Needed: the rear half of a clamp round an upright aluminium post, 65 mm in diameter with a 4 mm wall, on a vacuum gripper tool. The front half is a bracket that carries a loaded cross tube.

- Datum: the post's axis, at the bracket's mid-height. The bracket is 60 mm high and 96 mm wide.
- It has four M6 tapped holes, 41 mm either side of the axis and 18 mm above and below, with 15 mm of thread.
- Its face stops 0.5 mm short of the post's axis. A 1 mm gap must remain between the halves.
- The clamp must not slide under 320 N along the post, nor turn under 60 N m about it.
- The post's wall must not be pressed in at one spot.
- A fitter shifts it with a hex key. Press shop, oil mist. 100 a year.

Friction does the holding. An M6 at 6 N m pulls about 5 kN, so four give 20 kN. At a friction of 0.2 they hold 0.2 x 20,000 N x 0.065 m = 260 N m about the post, four times the 60 asked, and 8 kN along it.

The section is the same all the way up, so the strap is a 60 mm length of 6061 extrusion, drilled. That is only 6 m of section a year, so the die has still to be costed against milling. The shell is 8 mm thick, with 10 mm flanges out to the bracket's 96 mm width. Four flutes, 4 mm deep, run inside the crown. They take weight out, and the three narrow lands between them still bear on the post, so its wall has no wide gap to bulge into.

The screws stand close to the post, so their 11 mm head seats cut scallops into the shell's shoulders. The seats lie 0.5 mm into the flange. An M6 x 20 then reaches 9.5 mm into the bracket.

The model, in CadQuery:

```python
"""Post strap. The post's axis lies along x here, with the bracket's mid-height at x = 0 and the bracket on the -z side."""

import math
import cadquery as cq

M6_CLEAR = 6.6
POST_D = 65
GAP = 1
WALL, WIDTH, FLANGE, LENGTH = 8, 96, 10, 60
HEAD_D, PITCH_X, PITCH_Y = 11, 36, 82
SPOT_DEPTH = 0.5
SHELL_RADIUS = 1.5
FLUTES, FLUTE_ANGLE, FLUTE_PITCH, FLUTE_DEPTH = 4, 16, 22, 4


def polar(radius, angle):
    return radius * math.cos(math.radians(angle)), radius * math.sin(math.radians(angle))


def shell_seat():
    """Height of the screw heads' seats above the tube's axis."""
    return GAP / 2 + FLANGE - SPOT_DEPTH


def crown_flute():
    radius = POST_D / 2 + FLUTE_DEPTH
    return (
        cq.Workplane("YZ", origin=(-LENGTH / 2, 0, 0))
        .moveTo(0, 0)
        .lineTo(*polar(radius, 90 - FLUTE_ANGLE / 2))
        .threePointArc((0, radius), polar(radius, 90 + FLUTE_ANGLE / 2))
        .close()
        .extrude(LENGTH)
        .edges("|X").edges(">Z")
        .fillet(SHELL_RADIUS)
    )


def half_shell():
    """A half shell, open side down."""
    top, flute = GAP / 2 + FLANGE, crown_flute()
    end = cq.Workplane("YZ", origin=(-LENGTH / 2, 0, 0))
    body = (
        end.circle(POST_D / 2 + WALL).extrude(LENGTH)
        .union(cq.Workplane().box(LENGTH, WIDTH, 2 * top))
        .edges("|X").edges(">Z")
        .fillet(SHELL_RADIUS)
        .cut(end.circle(POST_D / 2).extrude(LENGTH))
    )
    for i in range(FLUTES):
        angle = (i - (FLUTES - 1) / 2) * FLUTE_PITCH
        body = body.cut(flute.rotate((0, 0, 0), (1, 0, 0), angle))
    upper = cq.Workplane(origin=(0, 0, GAP / 2)).box(
        2 * WIDTH, 2 * WIDTH, WIDTH, centered=(True, True, False)
    )
    return body.intersect(upper)


screws = cq.Workplane(origin=(0, 0, shell_seat())).rarray(PITCH_X, PITCH_Y, 2, 2)

result = (
    half_shell()
    .cut(screws.circle(HEAD_D / 2).extrude(POST_D))
    .cut(screws.circle(M6_CLEAR / 2).extrude(-POST_D))
)
```
